Five upright glass lamps stand round a mast under a top disc that steadies them. This part guides the disc on the mast and lets one person raise it to change a lamp. Five a year. Heights are from the disc's underside.

- Disc: 1.5 mm stainless, to be joined permanently and flush on top. With its fittings it weighs 2 kg.
- Mast: 32 mm tube. A 5 mm spring pin, up to 5.6 mm at its free end, stands 8 mm out at the rear. Its centre is 20.5 mm down when the disc is in place.
- The pin must set height and angle, so that no glass carries the disc.
- A lamp comes free once the disc has risen 38.5 mm. The disc must then stay up by itself.
- Lamp holders leave a 109 mm circle round the mast. Lamps stand at 54, 126, 198, 270 and 342 degrees, with the rear at 90.
- Lit by UV-C and wiped with disinfectant.
- No rattle in use.

A sleeve, turned from stainless 304, slides on the mast with a 32.2 mm bore. It is 46 mm across and 60 mm long, which keeps the disc level while it is lifted. A 38 mm spigot as thick as the disc fits its centre hole for a flush weld, and UV-C doesn't harm the metal.

The pin does the locating. A slot 5.7 mm wide, milled in the rear wall only, runs 42 mm up from the lower end, and its closed end rests on the pin. Raised by 42 mm, 3.5 more than a lamp needs, the sleeve clears the pin. A small turn then parks its lower edge on it. The slot's mouth is flared so that it finds the pin again.

Two M6 set screws, 48 mm down, take up the play. They sit at 18 and 162 degrees, midway between lamps, where a key can reach them.

The part in build123d (millimetres):

```python
"""Disc hub."""

import math
from build123d import *

UP = (0, 0, 1)
RIGHT = (1, 0, 0)
REAR = (0, 1, 0)
MAST_D = 32
MAST_SEAT = MAST_D + 0.2
DISC_T = 1.5
DISC_HUB_D, DISC_HUB_H = 46, 60
DISC_SPIGOT, SET_SCREW_DROP, SET_SCREW_ANGLES = 38, 48, (18, 162)
HUB_SLOT_LEN = 42
SLOT_MOUTH = 2
HUB_SLOT = 5.7  # slides over the free end of a spring pin ISO 8752, which stands wider than its hole


def at(x, y, z, up=UP, along=None):
    """A place: the piece's z points up, and its x along."""
    return Location(Plane((x, y, z), x_dir=along or (REAR if up[0] else RIGHT), z_dir=up))


def half_section(*corners):
    """What is revolved about Z, from its (radius, z) corners."""
    with BuildSketch(Plane.XZ) as section:
        with BuildLine():
            Polyline(*corners, close=True)
        make_face()
    return section.sketch


def disc_hub_profiles():
    r, spigot, bore = DISC_HUB_D / 2, DISC_SPIGOT / 2, MAST_SEAT / 2
    return ([(spigot - 0.3, DISC_T), (spigot, DISC_T - 0.3), (spigot, 0), (r, 0), (r, 1 - DISC_HUB_H), (r - 1, -DISC_HUB_H)],
            [(bore, DISC_T), (bore, 1 - DISC_HUB_H), (bore + 1, -DISC_HUB_H)])


def radial(angle, r, z):
    way = (math.cos(math.radians(angle)), math.sin(math.radians(angle)), 0)
    return at(r * way[0], r * way[1], z, way, UP)


outside, inside = disc_hub_profiles()
with BuildPart() as part:
    revolve(half_section(*outside, *reversed(inside)))
    with Locations(*[radial(a, DISC_HUB_D / 2, -SET_SCREW_DROP) for a in SET_SCREW_ANGLES]):
        Hole(3, 10)
    with BuildSketch(Plane.XZ):
        with Locations((0, -DISC_HUB_H)):
            SlotOverall(2 * HUB_SLOT_LEN, HUB_SLOT, rotation=90)
            RegularPolygon(HUB_SLOT / 2 + SLOT_MOUTH, 4)
    extrude(amount=-DISC_HUB_D, mode=Mode.SUBTRACT)

result = part.part
```
